- Four of these carry the two arm levers of a patient lift, one on each side of each lever.
- Datum: the lever's pivot axis, which is horizontal. The pivot is an M8 bolt.
- The lever measures 24 mm across the flanges of its bushes and must turn freely.
- Below it runs a square steel tube, 25 x 25 with corners of radius 3, parallel to the pivot. It carries the part.
- The lever's tail sweeps a radius of 19 mm about the pivot and must clear that tube.
- Load on each: 1165 N down and 580 N rearward, with the patient's whole weight on the arms; no yield at 1.5 times that.
- Damp, washed daily.
- 8,000 a year.

Each part is a small flat eye that stands on the square tube. Laser cutting from 4 mm S355 plate suits it, with no bend and no tool. It is tumbled, welded on in a jig and powder-coated.

The hole is 8.4 for the M8 bolt and sits 22 mm above the foot. The lever's tail, at 19, clears the tube by 3 mm. The plate is 22 mm wide with a round top, and so stays within the tube's 25.

The rearward force bends the foot: 580 x 22 / 323 = 40 MPa, and the downward force adds 13. That makes 53, or 80 at the proof load. The bolt presses on the hole with 1300 / (8 x 4) = 41 MPa. The jig sets each pair 25.2 mm apart inside, which gives the lever 0.6 mm on each side.

The model, in FreeCAD:

```python
"""Pivot cheek."""

import FreeCAD as App
import Part
from FreeCAD import Vector

TOP_BAR_H = 25
UPRIGHT_TOP = 825
CAP_T = 3
TOP_BAR_Z = UPRIGHT_TOP + CAP_T + TOP_BAR_H / 2
SPIGOT_TOP = TOP_BAR_Z + TOP_BAR_H / 2
PIVOT = Vector(0, 0, 875)
CHEEK_T = 4
CHEEK_W = 22
PIVOT_HOLE = 8.4


def lug(width, reach, thickness):
    """An eye for an M8 bolt, whose flat foot lies at -y."""
    left = Vector(-width / 2, 0, 0)
    right = Vector(width / 2, 0, 0)
    foot = Part.makePolygon([
        left,
        Vector(-width / 2, -reach, 0),
        Vector(width / 2, -reach, 0),
        right,
    ])
    crown = Part.Arc(right, Vector(0, width / 2, 0), left).toShape()
    outline = Part.Wire(foot.Edges + [crown])
    body = Part.Face(outline).extrude(Vector(0, 0, thickness))
    return body.cut(Part.makeCylinder(PIVOT_HOLE / 2, thickness))


result = lug(CHEEK_W, PIVOT.z - SPIGOT_TOP, CHEEK_T)
Part.show(result)
```
